- Upright that carries one end of a dispensing robot's beam on the side of its base. 400 a year.
- Datum: x = 0 is the base's side, positive outward; y = 0 the column's middle, positive to the rear; z = 0 the bench.
- Base, from z 22: M8 threads at y ±21, z 42 and 110; 6 mm pin at y −21, z 56.
- Beam end, also at x = 0, top at z 590: M8 threads at y −5 and 22, z 499 and 581; pin at y 9, z 499.
- Two end buffers, studs M4 x 6, at y −34, z 515 and 565. They push outward with 900 N; this column takes half of the resulting sway.
- Beam cover on the front, y = −40, ending at x 30: M3 at x 25, z 524 and 556.
- Top cap: M4 at x 15, y ±35.
- A 5 mm motor cable enters from the base at y 0, z 76, through a 24 mm bush, and leaves rearward at x 21, z 540.
- Weight carried: 200 N.

The cable has to run inside, and every bolt must be reached from outside, so the column is a hollow 30 x 80 profile, 568 long. At 400 a year a 6063 die suits it, and the ends are sawn and squared.

The walls differ by their work. The inner one is 8 thick, because the M8 heads bear on it. The outer one is 4, with 14 mm holes that let the 13 mm heads and the key through. Front and rear are 10 thick: the front takes the buffers' and cover's threads, and both hold the cap's screw ports.

Sway is the worst load: 450 N at z 540 bends the section at the upper base bolts with 450 x 430 = 194 N m. With the holes taken out, W is about 6,200 mm³, so 31 N/mm², far under the alloy's yield. Both pin holes are plain and round, one a joint. All drilling is from the two wide sides, except the small holes for cover, cap and cable.

CAD program (build123d, mm):

```python
"""Right column. Here x = 0 is its middle, 15 outward of the base's side; y and z are the brief's."""

from collections import namedtuple
from build123d import *

BASE_W = 760
FOOT_H = 20
SHEET_T = 2
FRAME_Z = FOOT_H + SHEET_T
SLOT_ZS = (42, 110)
PORT_ZS = (56, 96)
WAY_Z = 76
PENDANT_Y = 405
PENDANT_T = 32
HANGER_Y = PENDANT_Y + PENDANT_T + 2
HOOK_BACK = 24
HOOK_ZS = (215, 285)
COLUMN_W, COLUMN_D, COLUMN_Y, COLUMN_TOP, COLUMN_WALL = 30, 80, 478, 590, 8
COLUMN_X = (BASE_W + COLUMN_W) / 2
CAP_SCREW = 35
BEAM_Z = 540
BEAM_FLOOR_Y = 474
FOOT_BOLTS = [(COLUMN_Y + dy, z) for dy in (-21, 21) for z in SLOT_ZS]
FOOT_DOWELS = [(COLUMN_Y - 21, PORT_ZS[0]), (COLUMN_Y + 21, PORT_ZS[1])]
BEAM_BOLTS = [(y, BEAM_Z + dz) for y in (473, 500) for dz in (-41, 41)]
BEAM_DOWELS = [(487, BEAM_Z + dz) for dz in (-41, 41)]
PINS = {-1: 2, 1: 1}
BEAM_WAY_Y, WAY_D, X_CABLE_OUT, X_CABLE_HOLE = 494.5, 24, 6.2, 7
BEAM_COVER_SCREWS = (810, 32)
HEAD_X = -177
Rail = namedtuple("Rail", "width height pitch top block_w block_l holes seat spread blocks")
RAIL_15 = Rail(15, 10, 40, 16, 32, 42.1, (20, 25), 8, 28, 44)  # miniature 15 rail
Run = namedtuple("Run", "travel at motor idler end slide_l slide_mid rail rail_l")
X_RUN = Run(600, HEAD_X, 351, -351, BASE_W / 2, 118, 30, RAIL_15, 750)
BELT_H = 11.5
JACK = 7
BUFFER_Y = 25
BUFFER_STUD = 6
UP = (0, 0, 1)
FRONT = (0, -1, 0)
BACK = (0, 1, 0)
BOTH, CUT = (-1, 1), Mode.SUBTRACT
PITCH = {3: 0.5, 4: 0.7, 5: 0.8, 6: 1, 8: 1.25}
CORE = {3: 2.5, 4: 3.3, 5: 4.2, 6: 5, 8: 6.8}
CLEAR = {3: 3.4, 4: 4.5, 5: 5.5, 6: 6.6, 8: 9}
SEAT = {3: 6.5, 4: 7.5, 5: 9.5, 6: 11, 8: 14}
EASY = 0.02
DOWEL_SLACK = 1.5


def aim(point, way):
    """A place at point whose z points along way."""
    return Plane(origin=point, z_dir=way).location


def span(size):
    return size if isinstance(size, tuple) else (-size / 2, size / 2)


def rod(d, along, points=((0, 0, 0),), way=UP, mode=Mode.ADD):
    """A cylinder at each point, between two limits along way."""
    a, b = span(along)
    with Locations(*[aim(p, way) * Pos(0, 0, (a + b) / 2) for p in points]):
        Cylinder(d / 2, abs(b - a), mode=mode)


def patch(x, y, r=0, mode=Mode.ADD):
    """A rectangle in a sketch; each size is a pair of limits, or a length about 0."""
    (x0, x1), (y0, y1) = sorted(span(x)), sorted(span(y))
    with Locations(((x0 + x1) / 2, (y0 + y1) / 2)):
        RectangleRounded(x1 - x0, y1 - y0, r, mode=mode) if r else Rectangle(x1 - x0, y1 - y0, mode=mode)


def drill(points, way, d, depth):
    """Holes from a face that looks along way."""
    rod(d, (-depth, 0), points, way, CUT)


def tap(points, way, m, depth, blind=True):
    drill(points, way, m, depth)
    if blind:
        drill(points, way, CORE[m], depth + 3 * PITCH[m])


def dowel_slot(pins, way, d):
    """For the second of two pins. It points at the first, so that their distance needn't agree."""
    first, second = map(Vector, pins)
    with BuildSketch(Plane(second, second - first, way)) as slot:
        SlotCenterToCenter(DOWEL_SLACK, d + EASY)
    return slot.sketch


def dowel_seats(pins, way, d, depth):
    drill(pins[:1], way, d + EASY, depth)
    if len(pins) > 1:
        extrude(dowel_slot(pins, way, d), -depth, mode=CUT)


def column_section(side):
    """Hollow for the harness; the bolts bear on its thick inner wall."""
    with BuildSketch() as section:
        patch(COLUMN_W, COLUMN_D, 2)
        patch((side * (COLUMN_WALL - COLUMN_W / 2), side * (COLUMN_W / 2 - 4)), COLUMN_D - 20, 1, CUT)
        with GridLocations(0, 2 * CAP_SCREW, 1, 2):
            Circle(CORE[4] / 2, mode=CUT)
    return section.sketch


def column_pins(side):
    """The dowels of the foot and of the beam, on the column's inner face."""
    return [[(-side * COLUMN_W / 2, y - COLUMN_Y, z) for y, z in pins[: PINS[side]]] for pins in (FOOT_DOWELS, BEAM_DOWELS)]


side = 1

out, inward, face = (side, 0, 0), (-side, 0, 0), side * COLUMN_W / 2
with BuildPart() as column:
    extrude(Plane.XY.offset(FRAME_Z) * column_section(side), COLUMN_TOP - FRAME_Z)
    drill([(face, y - COLUMN_Y, z) for y, z in FOOT_BOLTS + BEAM_BOLTS], out, SEAT[8], 5)  # the key goes through here
    drill([(-face, y - COLUMN_Y, z) for y, z in FOOT_BOLTS + BEAM_BOLTS], inward, CLEAR[8], COLUMN_WALL)
    for pins in column_pins(side):
        dowel_seats(pins, inward, 6, COLUMN_WALL)
    tap([(-face, BEAM_FLOOR_Y - X_RUN.slide_mid - COLUMN_Y, BEAM_Z + s * BUFFER_Y) for s in BOTH], inward, 4, BUFFER_STUD + 2)
    drill([(-face, 0, WAY_Z)], inward, WAY_D, COLUMN_WALL + 1)
    cover_x = side * (BEAM_COVER_SCREWS[0] / 2 - COLUMN_X)
    tap([(cover_x, -COLUMN_D / 2, BEAM_Z + s * BEAM_COVER_SCREWS[1] / 2) for s in BOTH], FRONT, 3, 6)
    tap([(0, s * CAP_SCREW, COLUMN_TOP) for s in BOTH], UP, 4, 10, blind=False)
    if side > 0:  # the X motor's cable
        drill([(X_CABLE_OUT, COLUMN_D / 2, BEAM_Z)], BACK, X_CABLE_HOLE, 11)
    else:  # only on the left column: the head's harness, the X belt's jack screws and the pendant's hanger
        drill([(-face, BEAM_WAY_Y - COLUMN_Y, BEAM_Z)], inward, WAY_D, COLUMN_WALL + 1)
        jacks = [(BEAM_FLOOR_Y - BELT_H - COLUMN_Y, BEAM_Z + s * JACK) for s in BOTH]
        drill([(face, y, z) for y, z in jacks], out, CLEAR[8], 5)
        drill([(-face, y, z) for y, z in jacks], inward, CLEAR[4], COLUMN_WALL)
        tap([(-face, HANGER_Y + HOOK_BACK - COLUMN_Y, z) for z in HOOK_ZS], inward, 4, COLUMN_WALL, blind=False)

result = column.part
```
